At the end of its outward stroke a guide rail is caught by this piece, fixed to the rail's rear end. The rail is 15 mm wide and 12.5 mm high with an M6 thread in the middle of its end; two rubber buffers, each 7 mm wide and 15 mm high, face the piece on both sides of a 16 mm gap centred on the rail, their lower edges level with the rail's underside, and in a crash they pull it away from the rail with 9 kN in all. It travels in a channel 36 mm wide that is open from 6 mm below the rail to 15 mm above it, must not turn on the rail, and is needed 120 times a year.

To cover both buffers fully the plate is 30 x 15 mm. The load pulls it off the rail, so it bends about the head of its one M6 screw.

Each side takes 4.5 kN at 11.5 mm from the middle, and the screw head reacts at about 2.7 mm. That gives 40 N m. Beside the hole, (15 − 6.6) × 5.5² / 6 = 42 mm³ remains, so the stress is about 940 MPa. Aluminium or mild steel would fold. I use 42CrMo4, 6 mm thick, milled soft and then quenched and tempered to 38 HRC. Little is left in hand, so it needs a crash test.

A groove 15.2 mm wide and 0.5 mm deep fits over the rail's end and stops the plate turning. The hole sits 1.25 mm below the plate's middle, in line with the rail's thread. A zinc flake coat keeps rust off.

The part in build123d (millimetres):

```python
"""Rail end plate. The origin is in the middle of the face that looks along the rail. Tempered to 38 HRC, it yields at over 10 kN."""

from build123d import *

CLEAR = {2.5: 2.9, 4: 4.5, 5: 5.5, 6: 6.6}  # ISO 273 medium
LEAD = 0.3  # lead-in at a hole's mouth
RAIL_W = 15
RAIL_H = 12.5
END_W, END_H, END_T, END_R, END_GROOVE, END_PLAY, END_SCREW = 30, 15, 6, 2, 0.5, 0.2, 6
REAR = (1, 0, 0)


def facing(point, way):
    """A place whose z axis points out of a face."""
    return Plane(origin=point, z_dir=way).location


def hole(*steps, lead=LEAD):
    """A stepped hole below z = 0, from (diameter, depth) pairs, with a 45 degree lead-in."""
    outline, level = [(0, 0), (steps[0][0] / 2 + lead, 0)], lead
    for d, deep in steps:
        outline += [(d / 2, -level), (d / 2, -deep)]
        level = deep
    with BuildPart() as cutter:
        with BuildSketch(Plane.XZ):
            Polygon(*dict.fromkeys(outline), (0, -level), align=None)
        revolve(axis=Axis.Z)
    return cutter.part


with BuildPart() as plate:
    with BuildSketch(Plane.YZ):
        RectangleRounded(END_W, END_H, END_R)
    extrude(amount=END_T)
    with BuildSketch(Plane.YZ):  # the groove clocks it on the rail
        Rectangle(RAIL_W + END_PLAY, END_H)
    extrude(amount=END_GROOVE, mode=Mode.SUBTRACT)
    with Locations(facing((END_T, 0, (RAIL_H - END_H) / 2), REAR)):
        add(hole((CLEAR[END_SCREW], END_T)), mode=Mode.SUBTRACT)

result = plate.part
```
